On a robot's wrist sits a small round keypad. You design its frame: it covers the keypad, lets the keys through and carries the circuit board. Datum is the seat's ledge, on its centre.

The casting offers a recess 66.4 mm across and 1.6 mm deep, with an opening of 60 mm inside the ledge. Below lies a silicone key sheet, 1 mm thick and 58 mm across, then the board with its upper face 5.5 mm under the ledge. The board has three holes for 2.2 mm tapping screws, at (21, ±14) and (-25, 0).

Keys (centre, size): a rounded 30 x 30 rocker turned by 45° at (9, 0); 13 x 9 at (-10, ±19); 8 x 17 at (-15, 0). Their corners are rounded by 12, 3.6 and 3.2 mm in that order. The keys stand 3.6 mm above the ledge and must not bind. Finger pressure only, 2,000 a year. The keypad must lift out as one unit.

Frame and board carrier become one PC-ABS moulding, so the keypad can be assembled aside and dropped in.

The disc is 66 mm across, with 0.2 mm of play in the recess, and 2 mm thick. It stands 0.4 mm proud, with its edge rounded by 0.6 mm. Its rim rests on a ledge 3 mm wide, enough for adhesive tape. The keys stand 1.6 mm above it.

Each key has 0.25 mm of air round it. Between the rocker and the key behind it a web of about 3 mm remains.

Three posts, 4.8 mm across and 5.5 mm long, pass through the silicone sheet and set the board's distance, so the screws cannot crush the keys. Their moulded holes, 1.6 to 1.8 mm wide, take the tapping screws directly. Posts and holes taper for the mould. The gate lies on a flat 0.5 mm inside the rim, where its stub cannot touch the casting.

The part in CadQuery (millimetres):

```python
"""Keypad bezel. z = 0 is its underside."""

import math
import cadquery as cq

GATE_FLAT = 0.5                     # off the rim of a moulding that lies in a recess


def gate_flat(body, rim):
    """Cuts a flat on the body's rim toward +X, which keeps the gate's vestige off the wall of its recess."""
    a = math.radians(2)
    plane = cq.Plane(origin=(rim - GATE_FLAT, 0, 0), xDir=(0, 1, 0), normal=(math.cos(a), 0, math.sin(a)))
    return body.cut(cq.Workplane(plane).rect(2 * rim, 2 * rim).extrude(5))


R = 33
T = 2
STAND = 5.5
POSTS = ((21, 14), (21, -14), (-25, 0))
POST_R = 2.4
KEYS = ((9, 0, 30, 30), (-10, 19, 13, 9), (-10, -19, 13, 9), (-15, 0, 8, 17))


def key_openings(grow, height):
    keys = cq.Workplane("XY")
    for x, y, length, width in KEYS:
        key = (
            cq.Workplane("XY")
            .rect(length + 2 * grow, width + 2 * grow)
            .extrude(height)
            .edges("|Z")
            .fillet(0.4 * min(length, width) + grow)
            .rotate((0, 0, 0), (0, 0, 1), 45 * (length == width))
            .translate((x, y, 0))
        )
        keys = keys.add(key)
    return keys.combine()


bezel = (
    cq.Workplane("XZ")
    .polyline([(0, 0), (R, 0), (R - 0.1, T), (0, T)])
    .close()
    .revolve(360, (0, 0, 0), (0, 1, 0))
    .edges(">Z")
    .fillet(0.6)
)
bezel = gate_flat(bezel, R)
bezel = bezel.cut(key_openings(0.25, T))

post = (
    cq.Workplane("XZ")
    .polyline([(POST_R, 0), (POST_R - 0.15, -STAND), (0.9, -STAND), (0.8, 0)])
    .close()
    .revolve(360, (0, 0, 0), (0, 1, 0))
)
for x, y in POSTS:
    bezel = bezel.union(post.translate((x, y, 0)))

result = bezel
```
